Inside a robot's elbow, a 100 W motor drives the forearm's roll through a short belt, and this part carries the motor and lets a fitter tighten the belt; 400 a year. Seen from the front with the roll axis as zero, x to the right and y up, three cast pillars with M3 threads end in one plane at (−24, 29), (−27, −64) and (14, −64). The motor sits behind that plane at (−11.8, −36.4), with a 20 mm spigot 2 mm long and four M3 threads on a 28 mm circle. The driven pulley, on the roll axis in front of the plane, measures 40 mm over its belt, and cables come out through its middle; an M3 post for tying them is wanted at (23, −16). Belt pull is 26 N, and the motor's heat and earth current must reach the pillars.

All the fixing points lie in one plane and the pull is small, so a flat 3 mm plate of 6061-T6 does the job, laser cut in one go. It is thicker than the motor's 2 mm spigot, which therefore doesn't stand out.

The three pillar holes are slots that let the plate slide 2 mm along the line between the two pulleys. Motor and plate move together, so the belt is tightened without tilting the shaft.

Round the roll axis the edge is cut back to a radius of 22.5 mm, which clears the belt by 2.5 mm. A fitter can lead the belt on and check it from behind, and the cables have a free way out. The rest of the outline just wraps the screws and the motor, with an arm out to the tie post.

I leave the metal bare, because paint or anodising would hinder both heat and earth.

The model, in CadQuery:

```python
"""Roll motor plate. Open round the driven pulley, so that the belt is led on and checked from the rear.
The roll axis is at (0, 35), not at the origin. The motor sits against z = 0, the pillars against z = 3."""

import math
import cadquery as cq

ELBOW_OFFSET = 35
SHEET = 3
CLEARANCE = {2: 2.2, 2.5: 2.9, 3: 3.4, 4: 4.5, 5: 5.5, 6: 6.6, 10: 11}


def polar(radius, angle, centre=(0, 0)):
    return centre[0] + radius * math.cos(math.radians(angle)), centre[1] + radius * math.sin(math.radians(angle))


def circle(diameter, count, start=0, centre=(0, 0)):
    return [polar(diameter / 2, start + 360 * k / count, centre) for k in range(count)]


MOTOR_100 = dict(pilot=20, pcd=28, m=3)
HTD_3 = dict(pitch=3)


def belt_drive(form, teeth, driven, driver):
    """Centre distance of an endless belt on two pulleys."""
    r1, r2 = (n * form["pitch"] / (2 * math.pi) for n in (driven, driver))
    free = teeth * form["pitch"] - math.pi * (r1 + r2)
    return (free + math.sqrt(free ** 2 - 8 * (r1 - r2) ** 2)) / 4


BELT_J4 = belt_drive(HTD_3, 58, 40, 24)
J4_AT = (0, ELBOW_OFFSET)
J4_TOWARD = 252
J4_MOTOR_AT = polar(BELT_J4, J4_TOWARD, J4_AT)
J4_LUGS = [(-24, 64), (-27, -29), (14, -29)]
J4_POST = (23, 19)


def outline(lobes):
    """The closed wire round a ring of circles, taken counter-clockwise and joined by their tangents."""
    turns = []
    for (x0, y0, r0), (x1, y1, r1) in zip(lobes, lobes[1:] + lobes[:1]):
        turns.append(math.degrees(math.atan2(y1 - y0, x1 - x0) - math.acos((r0 - r1) / math.hypot(x1 - x0, y1 - y0))))
    arcs = []
    for (x, y, r), start, end in zip(lobes, turns[-1:] + turns, turns):
        swept = (end - start) % 360 - (360 if r < 0 else 0)
        arcs.append([polar(r, start + swept * k / 2, (x, y)) for k in range(3)])
    first, middle, last = arcs[0]
    sketch = cq.Workplane("XY").moveTo(*first).threePointArc(middle, last)
    for first, middle, last in arcs[1:]:
        sketch = sketch.lineTo(*first).threePointArc(middle, last)
    return sketch.close()


def slotted_plate(m, lobes, slots, motor_at=(0, 0), toward=0, holes=()):
    """The plate slides along its slots, with the motor on it, to tighten the belt."""
    clearance = CLEARANCE[m["m"]]
    plate = (
        outline(lobes)
        .extrude(SHEET)
        .pushPoints([motor_at])
        .circle(m["pilot"] / 2 + 0.2)
        .cutThruAll()
        .pushPoints(circle(m["pcd"], 4, toward + 45, motor_at))
        .circle(clearance / 2)
        .cutThruAll()
        .pushPoints(slots)
        .slot2D(2 + clearance, clearance, toward)
        .cutThruAll()
    )
    for at, diameter in holes:
        plate = plate.pushPoints([at]).circle(diameter / 2).cutThruAll()
    return plate


top, low, side = J4_LUGS
lobes = [(*top, 5.5), (-30, ELBOW_OFFSET, 5), (*low, 5.5), (*side, 5.5), (*J4_POST, 4.5), (*J4_AT, -22.5)]

result = slotted_plate(MOTOR_100, lobes, J4_LUGS, J4_MOTOR_AT, J4_TOWARD, [(J4_POST, CLEARANCE[3])])
```
